A small linear drive has a screw, two guide rods and a motor beside them, all ending at a folded end plate 40 mm wide, 88 long and 3 thick. We need a piece on top of that end plate which holds the screw's ball bearing and stiffens the motor's mounting.

Take the screw's axis as datum. It lies midway across the end plate, 18 mm from the free end. The bearing is a 686: 13 mm outside, 6 bore, 5 wide. The end plate below has an 11 mm hole there. Rods lie 13 mm to either side, each held by an M3 screw from above. The motor's axis is 47.85 mm along the plate, toward the fold; it must slide 4.5 mm toward the screw to take its belt and 1 mm away to tension it. The motor hangs below, with a 6 mm shaft and M3 threads 10.5 mm to either side. Pulleys start 7 mm above the end plate. The screw pushes up to 58 N along its axis. Quantity: 2,400 a year.

The bearing decides the thickness. A 13 mm seat, 5 mm deep, is bored from the underside of a 6 mm plate, and a 1 mm lip with an 11 mm hole remains above it. The end plate closes the seat from below, so the bearing is trapped both ways without a ring or glue. At 58 N the lip's shear is 58 / (π x 13 x 1) = 1.4 MPa. The pulleys still clear the plate by 1 mm.

I mill it from 6061 aluminium and anodise it black. Every feature opens to the underside, so one clamping makes them all and keeps bearing, rod holes and motor slots true to each other.

The plate is 40 x 84 mm. The rods' own screws pass through 3.4 mm holes and hold it down. The motor gets three parallel slots, 12 mm wide for the shaft and 3.4 for the screws, each with 5.5 mm of run: 4.5 in and 1 out.

CAD program (FreeCAD, mm):

```python
"""Motor plate. The screw's axis is at x = 0, y = -70, the motor lies from it toward +y, and the underside is z = 0."""

import FreeCAD as App
import Part
from FreeCAD import Vector

DRIVE_W = 40
LEG = 88
SCREW_Y = -70
ROD_X = 13
BELT = 47.85
MOTOR_Y = SCREW_Y + BELT
MOTOR_PLATE = 6
MOTOR_HOLES, MOTOR_HOLE_D, MOTOR_BOSS_D = (-10.5, 10.5), 3.4, 12
SLACKEN, TIGHTEN = 4.5, 1  # the motor slides in to pass the belt over a flange, and out to tension it
RODS = [(-ROD_X, SCREW_Y), (ROD_X, SCREW_Y)]


def bore(d, z0, z1, at=((0, 0),)):
    return [Part.makeCylinder(d / 2, z1 - z0, Vector(x, y, z0)) for x, y in at]


def oblong(d, x, y0, y1, z0, z1):
    r = d / 2
    outline = Part.Wire([
        Part.LineSegment(Vector(x + r, y0, z0), Vector(x + r, y1, z0)).toShape(),
        Part.Arc(Vector(x + r, y1, z0), Vector(x, y1 + r, z0), Vector(x - r, y1, z0)).toShape(),
        Part.LineSegment(Vector(x - r, y1, z0), Vector(x - r, y0, z0)).toShape(),
        Part.Arc(Vector(x - r, y0, z0), Vector(x, y0 - r, z0), Vector(x + r, y0, z0)).toShape(),
    ])
    return Part.Face(outline).extrude(Vector(0, 0, z1 - z0))


def motor_seat(y, z0, z1):
    return [
        oblong(d, x, y - SLACKEN, y + TIGHTEN, z0, z1)
        for d, xs in ((MOTOR_BOSS_D, [0]), (MOTOR_HOLE_D, MOTOR_HOLES))
        for x in xs
    ]


plate = Part.makeBox(DRIVE_W, LEG - 4, MOTOR_PLATE, Vector(-DRIVE_W / 2, -LEG, 0))
plate = plate.makeFillet(2, [e for e in plate.Edges if e.BoundBox.ZLength > 1])

cuts = bore(3.4, 0, MOTOR_PLATE, RODS)
cuts += bore(11, 0, MOTOR_PLATE, [(0, SCREW_Y)])
cuts += motor_seat(MOTOR_Y, 0, MOTOR_PLATE)
cuts += bore(13, 0, 5, [(0, SCREW_Y)])  # bearing 686, trapped by the end plate
for tool in cuts:
    plate = plate.cut(tool)

result = plate.removeSplitter()
Part.show(result)
```
